A drone's tail boom plugs into its rotor boom by a thin tube, 25 mm in diameter with a 1 mm wall, which two servo leads run through. A grommet in the tube's front end holds them 6.5 mm to either side of the middle. This part holds the tube. It sits between two upright 1.5 mm metal strips, 38 mm apart inside, within a round shell of 29 mm inner radius. The tube points 4° downward toward the tail. From the seam between the booms the tube reaches 51 mm forward, and it has a vertical 4.2 mm cross hole at 27 mm. Tail loads bend the joint by 35 N m and twist it by 8 N m. The tail must come off by one screw from below, and the leads must be drawn through with it. Outdoor use; 200 a year.

A solid block of 6061 bar, 38 mm wide, fills the gap between the strips. It is sawn, then bored to 25.1 mm right through, so the tube slides in and the leads pass on forward. The whole block is set at the 4° fall, which keeps every cut in it square.

Length governs the fit. The block is 48 mm long and bears over 47 mm, so the 35 N m press on the tube with at most 6 × 35,000 / (25 × 47²) = 3.8 MPa. The rear edge of the bore has a 1 mm chamfer to lead the tube in.

One vertical M4 screw, which passes between the two leads, holds the tube in place and against twist. It has 4.5 mm clearance below the bore and a thread above. The tube's walls lie 24 mm apart, middle to middle, so the 8 N m put 333 N on each.

Four M3 threads in each side hold the strips. They lie 11 mm above and below the axis, where the metal is 13 mm deep instead of 6.5.

The part in build123d (millimetres):

```python
"""Tail socket.

The origin is on the bore's axis at the cross hole, 27 mm ahead of the seam; y runs aft along the tube, z up.
"""

from build123d import *

SIDES = LEFT, RIGHT = 1, -1
CHANNEL = (38, 30, 3)
SOCKET, SOCKET_LENGTH, SOCKET_BORE, SOCKET_SCREWS = 36, 48, 25.1, [(y, z) for y in (-15, 15) for z in (-11, 11)]
ON_FLOOR, HANGING = (Align.CENTER, Align.CENTER, Align.MIN), (Align.CENTER, Align.CENTER, Align.MAX)

with BuildPart() as socket:
    Box(CHANNEL[0], SOCKET_LENGTH, SOCKET)
    with Locations(Plane.XZ):
        Hole(SOCKET_BORE / 2)
    chamfer(socket.edges().filter_by(GeomType.CIRCLE).sort_by(Axis.Y)[-1], 1)
    Cylinder(2, SOCKET, align=ON_FLOOR, mode=Mode.SUBTRACT)  # M4, for the cross screw
    Cylinder(2.25, SOCKET, align=HANGING, mode=Mode.SUBTRACT)
    with Locations([Plane.YZ.offset(s * CHANNEL[0] / 2) for s in SIDES]), Locations(SOCKET_SCREWS):
        Hole(1.5, 5)  # M3
        Hole(1.25, 6.5)

result = socket.part
```
